- Holds a cruise motor ahead of a drone's wing spar.
- Datum: the spar's front face, on the motor's axis; x forward.
- At x = 0: a 2 mm spar wall with two holes for M5 bolts, 10 mm either side of the axis, level. The bolts come from inside the spar.
- At x = 132: a round plate, 8 mm thick, with two M5 clearance holes at the same spacing, bolted from the front.
- Three motor leads pass about 14 mm above the axis.
- Worst load: a hand leaning on the spinner, 100 N down, at x = 277. The motor adds 3 N·m of torque.
- Every gram counts, because it sits far from the fuselage.
- 60 a year.

Both neighbours offer two M5 bolts side by side, so the simplest beam is a flat bar laid level between them. I saw it from 30 x 12 mm 6061-T6, 132 mm long, and thread both ends: M5, 13 mm deep, 10 mm either side of the middle. The 12 mm thickness leaves room above for the leads.

Four 22 mm holes on a 25 mm pitch take out weight. They leave 4 mm at each edge, and that is the weakest section. The hole nearest the spar is at x = 28.5, so 100 N acts 248 mm away: 24.8 N·m on 8 × 12² / 6 = 192 mm³, or 129 MPa. 6061-T6 yields at about 240.

At the spar the bolts work against half the thickness: 27.7 N·m / (2 × 6 mm) = 2.3 kN each, well within an M5 and its thread. Saw and drill press do the whole part.

CAD program (build123d, mm):

```python
"""Nacelle web. Here the spar's front face is at x = -140, and the motor's axis at y = 0, z = 6."""

from collections import namedtuple
from build123d import *

Spar = namedtuple("Spar", "x wide high wall reach")
MAIN_SPAR = Spar(-155, 30, 30, 2, 1135)
CUP_REAR = -8
NACELLE_WEB_WIDE = 30
NACELLE_WEB_THICK = 12
NACELLE_BOLT_Y = 10
X = Vector(1, 0, 0)
Z = Vector(0, 0, 1)
SIDES = (1, -1)  # port, starboard
CUT = Mode.SUBTRACT
TAP_DRILL = {3: 2.5, 4: 3.3, 5: 4.2, 6: 5}


def spaced(first, last, steps):
    return [first + (last - first) * k / steps for k in range(steps + 1)]


def block(x0, x1, y0, y1, z0, z1):
    return Solid.make_box(abs(x1 - x0), abs(y1 - y0), abs(z1 - z0), Plane((min(x0, x1), min(y0, y1), min(z0, z1))))


Bore = namedtuple("Bore", "at way d depth thread sink", defaults=(0, 0))


def bores(holes):
    cutters = []
    for at, way, d, depth, thread, sink in holes:
        core = TAP_DRILL[d] if thread else d
        mouth = [(sink / 2, -1), (sink / 2, 0), (d / 2, (sink - d) / 2)] if sink else [(d / 2, -1)]
        step = [(d / 2, thread), (core / 2, thread)] if 0 < thread < depth else []
        r = core / 2 if step else d / 2
        profile = Face(Wire.make_polygon([(u, 0, v) for u, v in [(0, -1), *mouth, *step, (r, depth), (0, depth + 0.6 * r)]]))
        cutters.append(Plane(at, z_dir=way) * Solid.revolve(profile, 360, Axis.Z))
    return cutters


NACELLE_WEB_ENDS = (MAIN_SPAR.x + MAIN_SPAR.wide / 2, CUP_REAR)
NACELLE_WEB_HOLES = [*(Bore((x, s * NACELLE_BOLT_Y, NACELLE_WEB_THICK / 2), X * way, 5, 17, 13) for x, way in zip(NACELLE_WEB_ENDS, SIDES) for s in SIDES),
                     *(Bore((sum(NACELLE_WEB_ENDS) / 2 + u, 0, NACELLE_WEB_THICK), -Z, 22, NACELLE_WEB_THICK + 2) for u in spaced(-37.5, 37.5, 3))]

with BuildPart() as part:
    add(block(*NACELLE_WEB_ENDS, -NACELLE_WEB_WIDE / 2, NACELLE_WEB_WIDE / 2, 0, NACELLE_WEB_THICK))
    add(bores(NACELLE_WEB_HOLES), mode=CUT)

result = part.part
```
